- Holds a removable equipment plate in the underside of a drone's right centre wing. The plate comes off for every service.
- Datum: centre of the opening, x along the span, y along the chord.
- The lower skin is 0.5 mm polycarbonate with an opening of 243 × 147 mm.
- The plate is 242 × 146 × 1.5 mm, lies in that opening and bears on this part from below. It has clearance holes for M3 screws at x ±113, y ±65.
- Radio and motor controllers on the plate pass up through the middle. They stay within x ±104, y ±56.
- The foam above the skin is cut away over 256 × 160 mm.
- The loaded plate weighs about 0.5 kg and sees 3.8 g, so 19 N.
- Outdoors, -10 to 50 °C. 60 a year.

A 0.5 mm plastic skin can't hold a thread that is used at every service, so the job is to put metal threads behind its edge. I cut a flat ring from 3 mm 6061-T6 by laser, tap it M3 and anodise it. Three millimetres give six turns of thread, plenty for under 5 N a screw.

The ring is 254 × 158 mm outside, so it laps 5.5 mm onto the skin all round. That is about 4,400 mm² of glue for 19 N. Inside it is open over 234 × 138 mm, which lets the equipment through and still leaves a 4 mm ledge for the plate.

The screws sit 8 mm in from the plate's edges, beyond that ledge. Four tabs 10 mm wide reach inward to carry them, so the rest of the ring can stay narrow and light.

The part in FreeCAD (millimetres):

```python
"""Right bay frame. x runs from the drone's middle, so the centre of the opening lies at x = -456, y = 0; z = 0 is the face toward skin and plate, and z points up into the wing."""

import math
import FreeCAD as App
import Part
from FreeCAD import Vector

FRAME_T = 3
FRAME_LAP = 6
BAY_X = {1: (257, 577), -1: (-577, -335)}
BAY_CHORD = 146


def pane(u, v, radius):
    """A rounded rectangle, FRAME_T thick; each size is a centred width or a pair of limits."""
    (u0, u1), (v0, v1) = (sorted(w) if isinstance(w, tuple) else (-w / 2, w / 2) for w in (u, v))
    box = Part.makeBox(u1 - u0, v1 - v0, FRAME_T, Vector(u0, v0, 0))
    return box.makeFillet(radius, [e for e in box.Edges if e.BoundBox.ZLength > FRAME_T / 2])


def discs(d, spots):
    return [Part.makeCylinder(d / 2, FRAME_T, Vector(u, v, 0)) for u, v in spots]


def bay_screws(side):
    x0, x1 = BAY_X[side]
    return [(x, y) for x in (x0 + 8, x1 - 8, *([436] if side > 0 else [])) for y in (8 - BAY_CHORD / 2, BAY_CHORD / 2 - 8)]


x = BAY_X[-1]
height = BAY_CHORD
screws = bay_screws(-1)

part = pane((x[0] - FRAME_LAP, x[1] + FRAME_LAP), height + 2 * FRAME_LAP, 6)
part = part.cut(pane((x[0] + 4, x[1] - 4), height - 8, 6))
part = part.multiFuse([
    pane((u - 5, u + 5), (v - math.copysign(5, v), math.copysign(height / 2 + 2, v)), 4)
    for u, v in screws
]).removeSplitter()
part = part.cut(discs(3, screws))  # M3

result = part
Part.show(result)
```
